- Inner conductor of a short coaxial line in the head of a satellite's mast. Slots in the surrounding rings radiate at 4 and 6 GHz.
- The rings' bore is 62 mm, and the rod stands in its middle.
- Lower end: screws onto an M3 stud, 6 mm long, until it meets the feed-through's shoulder. Take this as height 0.
- Upper end: held by a plastic bead, bored to suit the rod. The bead needs a 6 mm floor over the rod's end and sits in a 12.1 mm pocket, 4 mm deep, whose roof is at height 196.5.
- Launch: 8 g along and 2 g across; first resonance above 100 Hz.
- Two are needed a year.

The rod has to conduct well, stay straight and take a small thread. Brass does all three and machines cleanly, and bright bar needs no turning on its outside.

At 6 mm diameter, 190 mm long and free to tilt at both ends, it resonates at about 220 Hz, twice what is asked. The diameter also leaves 1.5 mm of wall round the M3 thread, and about 3 mm of bead round the rod's end, which stops 2.5 mm below the pocket.

The length of 190 mm and the bead's 6 mm floor add up to 196 mm. That leaves 0.5 mm under the roof, so the rod is never squeezed when the parts grow or shrink differently.

The bar is faced to length. One end is drilled 9 mm deep and tapped M3 for 7.5 mm, more than the stud's 6 mm, so the rod meets the shoulder before the thread runs out. The other end has a 0.5 mm chamfer to enter the bead.

CAD program (FreeCAD, mm):

```python
"""Feed rod."""

import FreeCAD as App
import Part
from FreeCAD import Vector

FEED_ROD = (6, 190)

d, length = FEED_ROD

rod = Part.makeCylinder(d / 2, length)
top_edges = [e for e in rod.Edges
             if isinstance(e.Curve, Part.Circle) and abs(e.CenterOfMass.z - length) < 1e-6]
rod = rod.makeChamfer(0.5, top_edges)

# Blind bore in the lower end
bore = Part.makeCylinder(1.5, 9 + 1, Vector(0, 0, -1))

result = rod.cut(bore)
Part.show(result)
```
